- Steadies the top of a stack of pouch cells under a drone battery's lid.
- Two per pack, 800 a year, one on each side of the middle, 30 mm off centre.
- The gap from cell to lid there falls from 7.8 to 6.7 mm as the lid slopes outward.
- With age the stack may grow by 3.4 mm, and must not be pressed hard when it does.
- A receiver takes up the middle to 13 mm each side, and its lead runs along one edge of the stack. Keep within 12 × 45 mm.
- -30 to +50 °C, vibration in flight.

The cushion has to touch the lid when the pack is new, yet yield when the cells swell. Soft open-cell foam does this, since its air can leave; closed cells would stiffen as they are squeezed.

At 8 mm thick it is pressed by 0.2 mm at one edge and 1.3 mm at the other, so it follows the sloping lid without being shaped. After 3.4 mm of swelling the tightest edge still has 3.3 mm, about 40 % of the free height.

The strip is only 6 × 36 mm. That small area keeps the force on the pouch low and leaves the receiver and its lead alone. It is cut from sheet on a steel-rule die, with 2 mm corners.

The part in FreeCAD (millimetres):

```python
"""Cell cushion."""

import FreeCAD as App
import Part
from FreeCAD import Vector

thickness = 8
half_x, half_y, r = 3, 18, 2

sheet = Part.makeBox(2 * half_x, 2 * half_y, thickness, Vector(-half_x, -half_y, 0))
upright = [e for e in sheet.Edges if abs(e.CenterOfMass.z - thickness / 2) < 1e-6]

result = sheet.makeFillet(r, upright)
Part.show(result)
```
